Design the top end of a boat's antenna mast. A survey antenna, 98 mm across, screws onto it by hand and comes off after each job.

- Antenna: female 5/8-11 UNC thread, 22 mm deep, opening downward in a flat seat. Take this seat as z = 0.
- Mast: aluminium tube, 18 mm outside and 15 mm bore, its upper end at z = -4 mm.
- Side load: 100 N, 22 mm above the seat.
- The antenna must screw down fully onto its seat.
- Rain and spray must not enter the tube from above.
- 120 are needed a year.

The antenna decides the upper half: a 5/8-11 stud, 20 mm long, so it ends 2 mm short of the thread's floor. The last 4 mm above the collar are relieved to 12.5 mm. No incomplete thread is left there, and the antenna runs down to its seat.

That relief is also the thinnest section. With 100 N at 22 mm it sees 2,200 / 191 = 12 MPa, so 6061-T6 is more than strong enough.

Below the stud, a collar of 18 mm, flush with the tube, fills the 4 mm to the tube's end. A 14.9 mm spigot goes 20 mm down the bore and is bonded there. I leave the piece solid, so it also caps the tube against rain.

All surfaces are round about one axis. It is turned from bar, parted off, then held again to turn and thread the stud.

The model, in build123d:

```python
"""Mast head, drawn upside down: z = 0 is the antenna's seat, but z points down into the mast, so the stud lies at negative z."""

from build123d import *

MAST_D = 18
MAST_BORE = 15
MAST_COLLAR = 4
MAST_PLUG = 20
GNSS_THREAD = 15.875
GNSS_STUD = 20


def turned(*profile):
    """A solid of revolution about z, from its (radius, z) corners."""
    with BuildPart() as solid:
        with BuildSketch(Plane.XZ):
            with BuildLine():
                Polyline(*profile, close=True)
            make_face()
        revolve(axis=Axis.Z)
    return solid.part


def mast_plug():
    """Corners of a plug that is bonded into the mast, from its collar to its tip."""
    r = MAST_BORE / 2 - 0.05
    return [(MAST_D / 2, 0), (MAST_D / 2, MAST_COLLAR), (r, MAST_COLLAR), (r, MAST_COLLAR + MAST_PLUG - 1), (r - 1, MAST_COLLAR + MAST_PLUG)]


def mast_stud():
    """Corners of the antenna's 5/8-11 stud, from its tip to the collar."""
    r = GNSS_THREAD / 2
    return [(r - 1.5, -GNSS_STUD), (r, 1.5 - GNSS_STUD), (r, -4), (r - 1.7, -4), (r - 1.7, 0)]


with BuildPart() as plug:
    add(turned((0, -GNSS_STUD), *mast_stud(), *mast_plug(), (0, MAST_COLLAR + MAST_PLUG)))

result = plug.part
```
